A lantern's right side tube carries the load between tank and hood and brings air down to the burner. It is made as two halves meeting on the plane y = 0; design the back one, and the front will follow its path. From the lantern's axis and the floor: the upper end meets a hood wall of 34.7 mm radius, which narrows to 32.3 mm between z = 201 and z = 204.5, at a port 14.4 mm high and 16.8 deep centred at z = 199.3. The lower end meets a dome sloping 32 degrees, at a 17.6 mm port centred at x = 41.8, z = 46.5. Stay between x = 47 and x = 90 beside the globe (z = 75 to 130). The bail, of 3 mm wire, hooks in at x = 60.7, z = 197.7 and pulls up 10 N. The hood can pull the tube with 20 N. A staple's two 2.5 mm legs come through from the front, 12 mm apart along the tube around z = 80. Keep 140 mm² clear for air even there. It works outdoors. 500,000 a year.

As frame and duct in one, the tube needs a closed section from thin sheet. I press this half from 0.35 mm DC01 steel, tinned for soldering and then painted.

The faceted channel is 17.2 mm wide and 8.3 deep. Two halves give 196 mm² clear, and about 157 beside a staple leg. Its flange is wide enough to fold round the front half's flange, which locks the seam without extra pieces. The seam is 22.5 mm wide. An unbroken fold would tear in three places: at the two sharp corners where the ear leaves the tube, and round the shoulder's inner bend, where its edge would have to stretch from 3 mm radius to 6.15, about double. It would be likely to split round the knee's inner bend too, where its edge would stretch from 9 mm radius to 12.15, or 35%; DC01 gives about 28%. So I leave the fold off for 3 mm each side of both corners, on the inner seam above z = 183, and round the knee's inner bend, from z = 73 down to x = 50. There the two flanges only lie on each other, held by the fold beside them and by the solder at the hood.

The 20 N pull acts about 35 mm off the leg, giving 700 N·mm. On a closed section modulus of about 83 mm³ without the fold, that is 8 MPa.

The flange widens into an ear of 10.5 mm radius with a 5.5 mm hole for the bail. At each end, a 1.8 mm flange lies on hood or dome for solder, and a 4 mm tab passes through the port and folds over inside to carry the load. Two 2.7 mm holes take the staple.

The part in FreeCAD (millimetres):

```python
"""Right tube back."""

import FreeCAD as App
import Part
from FreeCAD import Vector
from math import copysign, cos, tan

T = 0.35  # sheet
SOLDER = 0.05
PLAY = 0.1
FOOT_R, SEAM_H, TANK_R, TANK_TOP = 60.7, 3.8, 53.5, 53.5
TANK = [(0, TANK_TOP), (27, TANK_TOP, 4), (41.5, 47.5, 40), (TANK_R, 37, 2), (TANK_R, 11.5, 3), (FOOT_R, 7.3, 4), (FOOT_R, SEAM_H)]
TUBE_W, SEAM_W, FOLD_W, END_FLANGE = 8.6, 11.25, 1.4, 1.8  # half widths of tube and seam, full widths of fold and flange
TUBE_H = 8.3  # half depth
SHOULDER, KNEE = (50, 196.5, 16), (71.8, 55.5, 22)
TUBE_PATH = [(26, 200.7), SHOULDER, KNEE, (22, 39.3)]
FACET = [(2.3, TUBE_H, 1.5), (TUBE_W - 0.4, 3.2, 1.5)]
EAR, EAR_R, EAR_HOLE = (60.7, 197.7), 10.5, 5.5
HOOD_PORT_Z = 199.3
TANK_PORT = (41.8, 0, 46.5)
END_TAB_W, END_TAB_L = 4, 3  # each half is tabbed through the ports of hood and dome
NICK_W, NICKS = 0.8, [(166, 1), (144.5, -1), (94, -1), (85, 1)]  # where the fold is notched: height, and outer or inner seam
EAR_CORNERS, CORNER_GAP = [(52.5, 204.3), (62.8, 187.4)], 3  # where the ear leaves the tube, and how far the fold stays away
INNER_BENDS = [(39, 187, 10, 8), (56, 65, 12, 16)]  # no fold at shoulder and knee: middle (x, z), width and height
HOOD_TOP = 218.6
HOOD_R = 34.7
SKIRT_R = 39
SKIRT_Z = 180.5
HOOD = [(0, HOOD_TOP), (32.3, HOOD_TOP, 2), (32.3, 204.5, 3), (HOOD_R, 201, 3), (HOOD_R, 186.5, 4), (SKIRT_R, 182.5, 1.2), (SKIRT_R, SKIRT_Z)]
PIVOT_Z = 80
STAPLE_WIRE = 2.5
STAPLE_SPAN = 12

XZ = App.Placement(Vector(), App.Rotation(Vector(1, 0, 0), 90))


def beside(profile, by):
    """The profile that runs parallel to this one, `by` to its right."""
    ways = [(Vector(*b[:2]) - Vector(*a[:2])).normalize() for a, b in zip(profile, profile[1:])]
    result = []
    for (u, v, *radius), a, b in zip(profile, [ways[0], *ways], [*ways, ways[-1]]):
        shift = (a + b).cross(Vector(0, 0, 1)) * (by / (1 + a.dot(b)))
        result.append((u + shift.x, v + shift.y, *(r + by * copysign(1, a.cross(b).z) for r in radius)))
    return result


def outline(plane, points, closed=True):
    """Straights and bends through (u, v) points and (u, v, radius) corners; the first and last are plain points."""
    curves = []
    here = first = Vector(*points[0])
    for before, (u, v, *radius), after in zip(points, points[1:], [*points[2:], points[0]]):
        corner = Vector(u, v)
        if radius:
            a = (corner - Vector(*before[:2])).normalize()
            b = (Vector(*after[:2]) - corner).normalize()
            half = a.getAngle(b) / 2
            reach = radius[0] * tan(half)
            start, end = corner - a * reach, corner + b * reach
            middle = corner + (b - a).normalize() * (radius[0] * (1 / cos(half) - 1))
            curves.append(Part.LineSegment(plane.multVec(here), plane.multVec(start)))
            curves.append(Part.Arc(plane.multVec(start), plane.multVec(middle), plane.multVec(end)))
            here = end
        else:
            curves.append(Part.LineSegment(plane.multVec(here), plane.multVec(corner)))
            here = corner
    if closed:
        curves.append(Part.LineSegment(plane.multVec(here), plane.multVec(first)))
    return Part.Wire([curve.toShape() for curve in curves])


def filled(profile, to=0):
    """The solid of revolution between a profile that starts on the axis and the height `to`."""
    face = Part.Face(outline(XZ, [*profile, (profile[-1][0], to), (0, to)]))
    solid = face.revolve(Vector(), Vector(0, 0, 1), 360)
    return solid.rotated(Vector(), Vector(0, 0, 1), 180)  # the seam edge faces away from the tube


def both_sides(half):
    """The right half of a profile, and before it its mirror image in x."""
    return [*[(-x, *rest) for x, *rest in half[::-1]], *half]


def block(width, depth, height, middle):
    """A box around its middle."""
    return Part.makeBox(width, depth, height, middle - Vector(width, depth, height) * 0.5)


def leg(z):
    """The plane across the tube's straight leg at height z: x points outward, y to the back."""
    top, low = Vector(SHOULDER[0], 0, SHOULDER[1]), Vector(KNEE[0], 0, KNEE[1])
    up = (top - low).normalize()
    return App.Placement(low + up * ((z - low.z) / up.z), App.Rotation(Vector(up.z, 0, -up.x), Vector(0, 1, 0), up))


TUBE_SECTION = both_sides([*FACET, (TUBE_W, T, 0.7), (SEAM_W - FOLD_W, T)])


def duct(section, floor=0):
    """A section, closed at y = floor, swept along the tube."""
    (x0, z0), (x1, z1) = TUBE_PATH[0], TUBE_PATH[1][:2]
    way = Vector(x1 - x0, 0, z1 - z0)
    across = App.Placement(Vector(x0, 0, z0), App.Rotation(Vector(0, 1, 0).cross(way), Vector(0, 1, 0), way))
    ends = [(u, floor) for u, v in (section[-1], section[0]) if abs(v - floor) > 1e-6]
    path = outline(XZ, TUBE_PATH, closed=False)
    return path.makePipeShell([outline(across, section + ends)], True, False, 1)


def seats(by):
    """Hood and tank, grown by `by`: the tube's ends are flanged to lie on them."""
    return filled(beside(HOOD, -by), SKIRT_Z - 1).fuse(filled(beside(TANK, -by)))


def tab_lanes(y0, y1):
    """The room of the two end tabs between two depths: one points into the hood, the other down into the tank."""
    length, depth, y = 2 * (END_TAB_L + 2 * T), y1 - y0, (y0 + y1) / 2
    hood = block(length, depth, END_TAB_W, Vector((HOOD_R**2 - TUBE_H**2) ** 0.5, y, HOOD_PORT_Z))
    tank = block(END_TAB_W, depth, length, Vector(TANK_PORT[0], y, TANK_PORT[2]))
    return hood.fuse(tank)


def end_tabs():
    """The tabs run on from the tube's crest, and are laid over inside the wall."""
    straight = tab_lanes(TUBE_H - T, TUBE_H).common(seats(SOLDER + T / 2))  # rooted in the end flange
    laid_over = tab_lanes(TUBE_H - T, TUBE_H + END_TAB_L).common(seats(-T))
    return straight.fuse(laid_over).cut(seats(-2 * T))


def end_flanges():
    rim = [*beside([(0, TUBE_H), *FACET, (TUBE_W, 0)], -END_FLANGE)[1:-1], (TUBE_W + END_FLANGE, 0)]
    return duct(both_sides(rim)).common(seats(SOLDER + T)).cut(tab_lanes(TUBE_H, 2 * TUBE_H))


def seam(inset, back, front):
    """A plate from y = back to y = front with the outline of the tube and its ear, drawn in by `inset`."""
    width = SEAM_W - inset
    face = Part.Face(outline(XZ, beside(TUBE_PATH, width) + beside(TUBE_PATH, -width)[::-1]))
    plate = face.extrude(Vector(0, front - back, 0)).translated(Vector(0, back, 0))
    ear = Part.makeCylinder(EAR_R - inset, back - front, Vector(EAR[0], back, EAR[1]), Vector(0, -1, 0))
    return plate.fuse(ear).removeSplitter()


def fold():
    """The extra width of the wide flange; it stops short of the tube's ends, and is left off where it would tear."""
    hem = seam(0, T, -T).cut(seam(T, T, -T))
    hem = hem.fuse(seam(0, -T, -2 * T).cut(seam(FOLD_W, -T, -2 * T)))
    hem = hem.cut(seats(1))
    for z, side in NICKS:
        nick = block(4 * FOLD_W, 1.5 * TUBE_H, NICK_W, Vector(side * SEAM_W, 0, 0))
        hem = hem.cut(nick.transformed(leg(z).toMatrix()))
    for x, z, width, height in INNER_BENDS:
        hem = hem.cut(block(width, 2, height, Vector(x, 0, z)))
    for x, z in EAR_CORNERS:
        hem = hem.cut(Part.makeCylinder(CORNER_GAP, 2, Vector(x, -1, z), Vector(0, 1, 0)))
    return hem


def tube_half():
    """The right tube's back half has the wide flange, which is folded over the front half's narrow one."""
    half = seam(T, T, 0).fuse(duct(TUBE_SECTION)).fuse(end_flanges())
    half = half.cut(duct(beside(TUBE_SECTION, T), -T)).cut(seats(SOLDER))
    half = half.fuse(end_tabs()).fuse(fold())
    return half.cut(Part.makeCylinder(EAR_HOLE / 2, 2, Vector(EAR[0], -1, EAR[1]), Vector(0, 1, 0)))


STAPLE_HOLES = [leg(PIVOT_Z).multVec(Vector(0, 0, side * STAPLE_SPAN / 2)) for side in (1, -1)]

result = tube_half()
for p in STAPLE_HOLES:
    hole = Part.makeCylinder(STAPLE_WIRE / 2 + PLAY, 2 * (TUBE_H + 1), Vector(p.x, -TUBE_H - 1, p.z), Vector(0, 1, 0))
    result = result.cut(hole)

result = result.removeSplitter()
Part.show(result)
```
